This part joins a welding robot's lower arm to its rolling forearm. Datum: elbow axis Y; X runs forward, Z from the elbow axis toward the roll axis.

- Elbow reducer: seat at Y −16, facing −Y; body 113 × 22 deep, twelve M5 on 123. Its motor's face is at Y 41: spigot 70, four M5 on 90.
- Roll reducer: axis along X at Z 120, seat at X 80, facing forward; body 90 × 27.5 deep, twelve M4 on 102. Leads enter its hollow shaft from behind.
- Roll motor: parallel, at Y 91; its plate bears at X 24 from behind and slides ±3 for belt tension. Pulley 45 across, at X 34 to 47.
- Wire feeder's carrier: Z 183, four M6 at X −18 and 42, Y ±22.
- End stops: rubber blocks on the lower arm, 100 from the elbow axis, strike with 6.1 kN.
- Peak torque 610 N m. Light weight matters. 40 a year.

Two reducers at right angles, two motors and a closed belt space make a hollow shape that milling from solid would reach badly. At 40 a year a sand-casting pattern pays. I choose A356-T6 for its weight and cast it on its side round two cores.

One drum, 156 mm across, surrounds the elbow reducer and tapers toward its motor. A barrel carries the roll reducer: 102 mm outside and 80 mm inside, an 11 mm wall, widening to 122 mm at the reducer's screws. Its open back lets the leads in, under a bolted cover. A web ties drum and barrel together.

A side lobe holds the belt. Its 54 mm port passes the 45 mm pulley over the full 6 mm of tensioning travel.

The reducers' threads are deep, because they are cut in aluminium: 14 mm for M5 and 13 mm for M4. The stop anvils are cast on, 24 mm thick. Machined faces carry 3 mm of stock, and the walls have 1.5 to 2° of draft. That draft takes 1.7 to 3.1 mm off the lobe's front across the belt window's face at X 58. Cast at X 62 on the parting, the front would leave only 0.9 to 2.3 mm there, which may not clean up, so I cast it at X 64.5, which leaves 3.4 to 4.8 mm. Six set-ups finish it.

The model, in CadQuery:

```python
"""Elbow housing."""

import math
import cadquery as cq

PITCH = {3: 0.5, 4: 0.7, 5: 0.8, 6: 1, 8: 1.25, 10: 1.5, 12: 1.75, 16: 2, 20: 2.5}
TAP_DRILL = {3: 2.5, 4: 3.3, 5: 4.2, 6: 5, 8: 6.8, 10: 8.5, 12: 10.2, 16: 14, 20: 17.5}
RUN_OUT = 3  # pitches drilled below a blind thread
LEAD_IN = 0.5
SEAL_LEAD_IN = (1, 30)  # width and angle of the lead-in where an O-ring slides into its bore
FACE_SEAT = (3.8, 1.15)
GAUGE_D = 8
MARK_D = 2
MARK_DEPTH = 1.5
DRAFT, CROWN, BLEND = 2, 4, 4
STOCK = 3  # on cast faces that are machined
ELBOW_OFFSET = 120
RANGES = ((-170, 170), (-85, 155), (-90, 80), (-210, 210), (-130, 130), (-2700, 2700))  # from the arm plumb and the forearm square to it


class RV2:
    outz = 46


class RV3:
    od, pcd, n, m, body, depth, outz = 133, 123, 12, 5, 113, 22, 40


ROLL_REDUCER_PCD = 102  # flange bolt circle
ROLL_REDUCER_N = 12  # flange screws
ROLL_REDUCER_BODY = 90  # body diameter below and above the flange, h7 below
ROLL_REDUCER_DEPTH = 27.5  # body below the seat


class SW4:
    pcd, n, m, body, depth = ROLL_REDUCER_PCD, ROLL_REDUCER_N, 4, ROLL_REDUCER_BODY, ROLL_REDUCER_DEPTH


CASE_THREAD = {RV3: 14, SW4: 13}  # in the castings: the screws hold on more than two diameters
RV_GAP = 57


class ELBOW_MOTOR:
    spigot, pcd, m = 70, 90, 5


SPIGOT_H = 3
SHOULDER_Y = -10
SHOULDER_ROOM = 33
SHAFT_HOLE_D = 44


class STOP3:
    r, length, lug, buffer = -100, 36, 24, 14


OVERRUN = 2
ANVIL_T = 24
ANVIL_TIP = 3
BUFFER_Z = -5.5
DRUM_SHOULDER, DRUM_TOP_R, GREASE_R = 8, (80, 60), (84, 64)  # the drums of shoulder and elbow taper toward their motors
GREASE_OFFSET = 29  # the grease way meets a reducer's room this far behind its seat
ARM_Y = SHOULDER_Y - RV2.outz
ELBOW_Y, ELBOW_R = ARM_Y + RV3.outz, 78
ROLL_X, BARREL_X, BARREL_R, BARREL_FRONT_R, BARREL_BORE = 80, -60, 51, 61, 80
ELBOW_WEB = [(-60, -45), (-130, -12), (-130, 64), (-52, 64), (-52, 100), (60, 100), (60, 52), (137, 48), (133, -6), (60, -45)]
ELBOW_ROOM_D = 92


class ROLL_DRIVE:
    centres = 91.32


ROLL_MOTOR_X, ROLL_PLATE_T = 17, 7
LOBE_X, LOBE_W, LOBE_Y, LOBE_ROOM, LOBE_PORT_D = (ROLL_MOTOR_X + ROLL_PLATE_T, 58), 96, 138, (31, 50, 62), 54
ROLL_PLATE, ROLL_PLATE_SCREWS, SLOT_PLAY = (68, 90), [(x, y) for x in (-18, 18) for y in (-38, 38)], 6
LOBE_STEP = ROLL_PLATE[0] / 2 + SLOT_PLAY / 2 + 1
BELT_WINDOW_D, BELT_WINDOW_SEAT = 44, 54  # the belt is guided onto its pulley and its tension is checked through it
FEEDER_Z, FEEDER_PAD = 183, (-35, 62, 34)
CARRIER_SCREWS = [(x, y) for x in (-18, 42) for y in (-22, 22)]
ELBOW_COVER_PCD = 91
PX, NX, PY, NY, PZ, NZ = (1, 0, 0), (-1, 0, 0), (0, 1, 0), (0, -1, 0), (0, 0, 1), (0, 0, -1)


def facing(origin, out, along=PX):
    """A place on a face whose normal is out."""
    return cq.Plane(origin, along, out)


def ring(pcd, count, start=0):
    return [(pcd / 2 * math.cos(math.radians(start + 360 * k / count)), pcd / 2 * math.sin(math.radians(start + 360 * k / count))) for k in range(count)]


def drilled(body, face, points, d, depth):
    return body.copyWorkplane(cq.Workplane(face)).pushPoints(points).hole(d, depth)


def tapped(body, face, points, m, depth):
    """Blind threads, each with its drilled run-out."""
    body = drilled(body, face, points, m, depth)
    return drilled(body, face, points, TAP_DRILL[m], depth + RUN_OUT * PITCH[m])


def seat(body, face, d, depth, lead=(LEAD_IN, 45)):
    """A locating bore with its lead-in."""
    height = lead[0] / math.tan(math.radians(lead[1]))
    cone = cq.Solid.makeCone(d / 2 + lead[0], d / 2, height, face.origin, face.zDir * -1)
    return drilled(body, face, CENTRE, d, depth).cut(cq.Workplane(obj=cone))


def rounded_outline(corners, radius):
    return cq.Sketch().polygon([*corners, corners[0]]).vertices().fillet(radius).reset()


def rectangle(xs, ys, radius):
    return rounded_outline([(xs[0], ys[0]), (xs[1], ys[0]), (xs[1], ys[1]), (xs[0], ys[1])], radius)


def drafted(outline, height, edge, draft=DRAFT):
    """A cast body drawn in x and z that narrows from the parting, y = 0, toward -y, with rounded edges."""
    return cq.Workplane("XZ").placeSketch(outline).extrude(height, taper=draft).faces("<Y").edges().fillet(edge)


def cast_round(plane, corners, edge, crown=0):
    """A body of revolution about the plane's y through (radius, y) corners, all rounded; crowned ends give draft where the axis lies in the parting."""
    rise = math.tan(math.radians(crown))
    start = (0, corners[0][1] - rise * corners[0][0])
    end = (0, corners[-1][1] + rise * corners[-1][0])
    half = cq.Sketch().polygon([start, *corners, end, start]).vertices("not <X").fillet(edge).reset()
    return cq.Workplane(plane).placeSketch(half).revolve(360, (0, 0, 0), (0, 1, 0))


REDUCER3 = facing((0, ELBOW_Y, 0), NY)
MOTOR3 = facing((0, ELBOW_Y + RV_GAP, 0), PY)
REDUCER4 = facing((ROLL_X, 0, ELBOW_OFFSET), PX, PY)
CENTRE = [(0, 0)]


def reducer_seat(body, face, unit, thread, relief=0.5):
    body = seat(body, face, unit.body, unit.depth + relief, SEAL_LEAD_IN)
    return tapped(body, face, ring(unit.pcd, unit.n, 180 / unit.n), unit.m, thread)


def skim(body, face, radius, height=2 * STOCK):
    """Takes the stock off a round cast face."""
    return body.cut(cq.Workplane(face).circle(radius).extrude(height))


def anvils(stop, angles, web_y):
    """The two lugs on a web that the buffers meet; angles: how the lower arm stands to that web at the ends of the range."""
    offset = stop.lug / 2 + stop.buffer + ANVIL_T / 2
    root = ARM_Y - web_y - 2 * STOCK
    grow = abs(root - BUFFER_Z) * math.tan(math.radians(DRAFT))
    x, z = ANVIL_T / 2 + grow, stop.length / 2 + grow
    anvil = drafted(rectangle((-x, x), (-z, z), 4), ANVIL_TIP - root, 1.5)
    return [anvil.translate((-side * offset, ARM_Y - root, stop.r)).rotate((0, 0, 0), PY, angle - side * math.copysign(OVERRUN, stop.r))
            for angle, side in zip(angles, (1, -1))]


def root_edges(lug, y):
    """Selects the edges round a lug's root on the web's face at y."""
    box = lug.val().BoundingBox()
    return cq.selectors.BoxSelector((box.xmin, y - 1, box.zmin), (box.xmax, y + 1, box.zmax), boundingbox=True)


GREASE_SPOT = 16

BARREL_HALF = facing((0, 0, ELBOW_OFFSET), NZ, PY)  # half sections: x is the radius, y runs along the axis
REDUCER3_HALF = facing((0, ELBOW_Y, 0), NZ)
BARREL_BACK = facing((BARREL_X, 0, ELBOW_OFFSET), NX, NY)
LOBE_FACE = facing((LOBE_X[0], ROLL_DRIVE.centres, ELBOW_OFFSET), NX, NY)
LOBE_SEAT = rectangle((-60, LOBE_STEP), (-60, 60), 8)
BELT_WINDOW = facing((LOBE_X[1], ROLL_DRIVE.centres, ELBOW_OFFSET), PX, PY)
ELBOW_GAUGE, WEB_BACK = facing((STOP3.r, ELBOW_Y + 1, 0), NY), 14  # a gauge pin passes through it into the lower arm's stop lug with the arm stretched
BARREL_MARK = facing((ROLL_X - 6, -BARREL_FRONT_R - 1, ELBOW_OFFSET), NY)
GREASE3 = facing((0, ELBOW_Y + GREASE_OFFSET, -GREASE_R[1]), NZ)
FEEDER = facing((0, 0, FEEDER_Z), PZ)
ELBOW_COVER_SCREWS = ring(ELBOW_COVER_PCD, 4, 45)


def around(half):
    return (ELBOW_OFFSET - half, ELBOW_OFFSET + half)


# the outer body as cast; the parting is y = 0
barrel = cast_round(BARREL_HALF, [(BARREL_R + 1, BARREL_X - STOCK), (BARREL_R, -20), (BARREL_R, 30), (BARREL_FRONT_R, 58), (BARREL_FRONT_R, ROLL_X + STOCK)], 2, CROWN)

# the reducer's housing about y, from its mouth to its motor's face
lean = math.tan(math.radians(DRAFT))
near, far = ELBOW_Y - STOCK, ELBOW_Y + RV_GAP + STOCK
shoulder = (ELBOW_R - lean * DRUM_SHOULDER, DRUM_SHOULDER)
drum_half = (
    cq.Sketch()
    .polygon([(0, near), (ELBOW_R + lean * near, near), (ELBOW_R, 0), shoulder, (DRUM_TOP_R[1], far), (0, far), (0, near)])
    .vertices(cq.selectors.NearestToPointSelector((*shoulder, 0)))
    .fillet(20)
    .reset()
)
drum = cq.Workplane("XY").placeSketch(drum_half).revolve(360, (0, 0, 0), (0, 1, 0))

web_outline = rounded_outline(ELBOW_WEB[::-1], 12)
web = drafted(web_outline, -ELBOW_Y - 1, 4).union(drafted(web_outline, WEB_BACK, 4).mirror("XZ"))

# beyond the stock, the lobe has 3.5 at back and front for what its draft takes
lobe = drafted(rectangle((LOBE_X[0] - STOCK - 3.5, LOBE_X[1] + STOCK + 3.5), around(LOBE_W / 2 + 3), 10), LOBE_Y, 4, 1.5).mirror("XZ")

pad_half = drafted(rectangle(FEEDER_PAD[:2], (ELBOW_OFFSET, FEEDER_Z + STOCK + 1), 6), FEEDER_PAD[2], 3)
pad = pad_half.union(pad_half.mirror("XZ"))

lugs = anvils(STOP3, [-end for end in RANGES[2]], ELBOW_Y)
outer = barrel.union(drum).union(web).union(lobe).union(pad).union(lugs[0]).union(lugs[1])
outer = outer.edges(root_edges(lugs[0], ELBOW_Y + 1) + root_edges(lugs[1], ELBOW_Y + 1)).fillet(BLEND / 2)

# the cored rooms
room = cast_round(BARREL_HALF, [(BARREL_BORE / 2, BARREL_X - 40), (BARREL_BORE / 2, 40), (SW4.body / 2 - STOCK, 48), (SW4.body / 2 - STOCK, ROLL_X + 40)], 2)
room = room.union(
    cq.Workplane("XZ")
    .placeSketch(rectangle(LOBE_ROOM[:2], around(LOBE_ROOM[2] / 2), 4))
    .extrude(-(ROLL_DRIVE.centres + LOBE_ROOM[2] / 2))
)
gear_room = cast_round(REDUCER3_HALF, [(ELBOW_ROOM_D / 2, -SHOULDER_ROOM), (ELBOW_ROOM_D / 2 + 1, STOCK - RV3.depth), (RV3.body / 2 - STOCK - 1, STOCK - RV3.depth),
                                       (RV3.body / 2 - STOCK, 30)], 2)
housing = outer.cut(room).cut(gear_room)

# elbow reducer
housing = skim(housing, REDUCER3, RV3.od / 2 + 1.5)
housing = reducer_seat(housing, REDUCER3, RV3, CASE_THREAD[RV3])
housing = drilled(housing, ELBOW_GAUGE, CENTRE, GAUGE_D, WEB_BACK - ELBOW_Y)

# elbow motor: a locating bore with an O-ring's seat at its mouth
housing = skim(housing, MOTOR3, DRUM_TOP_R[1] + 2)
housing = drilled(housing, MOTOR3, CENTRE, ELBOW_MOTOR.spigot + FACE_SEAT[0], FACE_SEAT[1])
housing = seat(housing, facing((0, ELBOW_Y + RV_GAP - FACE_SEAT[1], 0), PY), ELBOW_MOTOR.spigot, SPIGOT_H + 1 - FACE_SEAT[1])
housing = tapped(housing, MOTOR3, ring(ELBOW_MOTOR.pcd, 4, 45), ELBOW_MOTOR.m, 12)
housing = drilled(housing, MOTOR3, CENTRE, SHAFT_HOLE_D, RV_GAP)

# grease port
housing = skim(housing, GREASE3, GREASE_SPOT / 2, 20)
housing = tapped(housing, GREASE3, CENTRE, 6, 8)
housing = drilled(housing, GREASE3, CENTRE, TAP_DRILL[6], GREASE_R[1] - ELBOW_ROOM_D / 2 + 3)

# barrel
housing = skim(housing, REDUCER4, BARREL_FRONT_R + 3, 8)
housing = reducer_seat(housing, REDUCER4, SW4, CASE_THREAD[SW4])
housing = skim(housing, BARREL_BACK, BARREL_R + 4, 8)
housing = tapped(housing, BARREL_BACK, ELBOW_COVER_SCREWS, 4, 9)

# lobe
housing = housing.cut(cq.Workplane(LOBE_FACE).placeSketch(LOBE_SEAT).extrude(8))
housing = drilled(housing, LOBE_FACE, CENTRE, LOBE_PORT_D, LOBE_ROOM[0] - LOBE_X[0] + 2)
housing = tapped(housing, LOBE_FACE, ROLL_PLATE_SCREWS, 4, 9)
housing = skim(housing, BELT_WINDOW, BELT_WINDOW_SEAT / 2)
housing = drilled(housing, BELT_WINDOW, CENTRE, BELT_WINDOW_D, LOBE_X[1] - LOBE_ROOM[1] + 1)

# zero mark, drilled from 1 above the barrel
housing = drilled(housing, BARREL_MARK, CENTRE, MARK_D, MARK_DEPTH + 1)

# feeder pad
housing = housing.cut(
    cq.Workplane(FEEDER)
    .placeSketch(rectangle((FEEDER_PAD[0] - 8, FEEDER_PAD[1] + 8), (-45, 45), 8))
    .extrude(2 * STOCK)
)
housing = tapped(housing, FEEDER, CARRIER_SCREWS, 6, 13)

result = housing
```
